Carts of up to 500 kg rest on four pads on top of our carrier's deck. You're designing the pad. It should wear instead of the hood, and let the cart's steel floor shift on it by the 1 mm of play that two centring pins leave.

Datum: the deck's top face, midway between two M6 threads 96 apart. They sit in a steel beam under the deck's 1.9 mm sheet, which has 6.6 holes. The deck is flat for 25 either side of the threads' line. The pins are at full diameter up to 8 above the deck, and at least 2 of that must still enter the cart's sockets. Nothing may stand above the pad's top. That includes an aerial on the deck, which stands 5.1 above it and which the cart's floor may cover. Each pad carries 1.23 kN. Disinfectant daily. That makes 160 a year.

Steel sliding on a plastic pad is quiet and does not score the hood, and acetal slides well and takes up little water. Strong chlorine or acid cleaners attack it, so the disinfectant must be tried on it. The pressure is low: 1.23 kN on 116 × 43 mm, less the two countersinks, is 0.27 MPa, so wear is the main concern.

The pins set the height. At 5.8 mm thick, 2.2 mm of their full diameter still enters the sockets. The width of 43 stays on the flat of the deck, and the 120 length leaves 12 mm beyond each screw.

The screws must not touch the cart, so both holes are countersunk for M6 flat heads. If the heads lay flush, the first wear would bring them against the cart's floor, so the countersinks are 15.4 mm wide and the heads lie 1 mm deep. In a 5 mm pad that would leave only 0.6 mm of acetal below the cone, and the aerial would stand 0.1 mm above the pad. At 5.8 mm, 1.4 mm of acetal is left and the aerial is 0.7 mm below the pad's top. Change the pads at 0.5 mm of wear. The short ends are bevelled by 2 mm. It is milled from strip, which needs no tool.

The part in CadQuery (millimetres):

```python
"""Deck plate."""

import cadquery as cq

SIDES = (-1, 1)
PLATE_L, PLATE_W, PLATE_T, PLATE_BEVEL, PLATE_SCREWS = 120, 43, 5.8, 2, 96
CLEAR = {3: 3.4, 4: 4.5, 5: 5.5, 6: 6.6, 8: 9, 10: 11}
SUNK_HEAD = 2.24
HEAD_DEPTH = 1  # from the new pad's top down to the screw heads, so that wear does not bring them against the cart


plate = (
    cq.Workplane("XY")
    .box(PLATE_L, PLATE_W, PLATE_T, centered=(True, True, False))
    .faces(">Z")
    .edges("|Y")
    .chamfer(PLATE_BEVEL)
    .faces(">Z")
    .workplane(origin=(0, 0, PLATE_T))
    .pushPoints([(s * PLATE_SCREWS / 2, 0) for s in SIDES])
    .cskHole(CLEAR[6], 2 * (SUNK_HEAD * 3 + HEAD_DEPTH), 90)  # at 90 degrees, as much wider in radius as deeper
)

result = plate
```
